Two upright rails of a folding lamp wing are tied together by bars, and each pair of bars also carries a lamp module. Design one bar that serves at both heights. 280 a year.

Take the middle of the wing as datum. The rails are 30 mm wide, centred 260 mm to each side, and offer two M6 threads each, 13 mm above and below the bar's centre line. The module lies on the bar's front. It needs M6 fixings at 162 mm to each side, and M4 fixings for lamp holders, reflectors and ballast at 0, 47, 77, 92, 107 and 137 mm to each side, all on the centre line. Nobody can hold a nut behind the bar.

The module weighs 7 kg and may hang level; allow three times its weight for shock. The rails must not rack. Outdoors, in rain.

The bar is a tie, a shelf and a nut plate in one. I saw it from 50 × 12 mm flat bar of 6061-T6, 550 mm long, so its ends finish flush with the rails' outer sides. It is drilled in a jig.

Weight is no problem. Each bar takes 7 × 9.81 × 3 / 2 = 103 N, half at each M6 fixing. That is 98 mm from the rail's centre, so the bending stress beside its hole is about 5 MPa.

The threads set the thickness. Eleven M4 holes are tapped 8.4 mm deep and drilled to 10.5 at full width. The drill's point goes 1 mm deeper, which leaves 0.5 mm of closed metal at the back. The two M6 threads for the module go right through.

The 50 mm width leaves room for two 6.6 mm holes at each rail, 26 mm apart. Two screws at each end resist racking, where one would act as a pivot. All fixings are in every bar, so one drilling serves both heights.

The model, in build123d:

```python
"""Cross bar. x is across the wing from its middle, y is up, and z points forward from the face that carries the module."""

from build123d import *

UP = (0, 0, 1)
BOTH = (-1, 1)
HIGH = (Align.CENTER, Align.CENTER, Align.MAX)
PITCH = {3: 0.5, 4: 0.7, 5: 0.8, 6: 1, 8: 1.25, 10: 1.5, 12: 1.75, 16: 2}
CLEAR = {3: 3.4, 4: 4.5, 5: 5.5, 6: 6.6, 8: 9, 10: 11, 12: 13.5, 16: 17.5}
RAIL_Y = 260
RAIL_T = 30
BAR_W = 50
BAR_T = 12
BAR_SCREW = 13
BAR_L = 2 * RAIL_Y + RAIL_T
WINDOW_X = 92
TRAY_SCREW = 162
TUBES = 4
TUBE_PITCH = 30


def holes(d, depth, *places):
    """Holes that go in from each place, against its z."""
    with Locations(*places):
        Cylinder(d / 2, depth, align=HIGH, mode=Mode.SUBTRACT)


def tapped(d, depth, *places):
    """Blind threads, each drilled three pitches deeper."""
    holes(d, depth, *places)
    holes(round(d - PITCH[d] + 0.01, 1), depth + 3 * PITCH[d], *places)


def block(x, y, z, r=0, mode=Mode.ADD):
    """A block between pairs of x, y and z, with upright edges of radius r."""
    with BuildSketch(Plane.XY.offset(z[0])) as plan:
        with Locations((sum(x) / 2, sum(y) / 2)):
            RectangleRounded(x[1] - x[0], y[1] - y[0], r) if r else Rectangle(x[1] - x[0], y[1] - y[0])
    extrude(plan.sketch, z[1] - z[0], dir=UP, mode=mode)


def span(size):
    return -size / 2, size / 2


TUBE_ROW = [(k - (TUBES - 1) / 2) * TUBE_PITCH for k in range(TUBES)]
TUBES_X = [s * WINDOW_X + x for s in BOTH for x in TUBE_ROW]
BAR_FITTINGS = [(x, 0, 0) for x in (*TUBES_X, -WINDOW_X, 0, WINDOW_X)]  # the screws of holders, reflectors and ballast

with BuildPart() as bar:
    block(span(BAR_L), span(BAR_W), (-BAR_T, 0))
    holes(CLEAR[6], BAR_T, *[(s * RAIL_Y, k * BAR_SCREW, 0) for s in BOTH for k in BOTH])
    holes(6, BAR_T, *[(s * TRAY_SCREW, 0, 0) for s in BOTH])
    tapped(4, 8.4, *BAR_FITTINGS)

result = bar.part
```
